Ten of these stand in the hub of each drone, which makes 400 a year. Eight keep two 2 mm plates 42 mm apart and two carry a connector at the height of the upper plate's underside; M3 screws enter from both ends by up to 8 mm, and board and cables lie close by. Someone leaning on the hub's lid may put 200 N along one of them, in damp air.

What matters is equal length, since uneven spacers would bend the plates as the screws are drawn tight. I saw 6 mm round 6061 bar, then face both ends to 42 mm and tap them in the lathe. The same piece serves all ten places.

Six millimetres is slim enough to stand among the cables and leaves 1.5 mm of wall round an M3 thread. The 200 N then gives 200 / 21 = 10 MPa. Both holes are 10 mm deep, so the longest screw doesn't reach the bottom, and 22 mm in the middle stays solid. The rims have 0.5 mm chamfers. Anodising protects the bar against damp.

The part in build123d (millimetres):

```python
"""Hub spacer."""

from functools import cache
from build123d import *

PILLAR_THREAD = 10
END_CHAMFER = 0.5
HUB_GAP = 42
SPACER_D = 6
UP = (0, 0, 1)
DOWN = (0, 0, -1)
STAND = (Align.CENTER, Align.CENTER, Align.MIN)


def facing(origin, z, x=None):
    """The place whose z axis points along z."""
    return Plane(origin=origin, z_dir=z, x_dir=x).location


def pillar(diameter, length, thread, depth):
    with BuildPart() as bar:
        Cylinder(diameter / 2, length, align=STAND)
        chamfer(bar.edges().filter_by(GeomType.CIRCLE), END_CHAMFER)
        with Locations(facing((0, 0, length), UP), facing((0, 0, 0), DOWN)):
            Hole(thread / 2, depth)
    return bar.part


@cache
def make_hub_spacer():
    return pillar(SPACER_D, HUB_GAP, 3, PILLAR_THREAD)


result = make_hub_spacer()
```
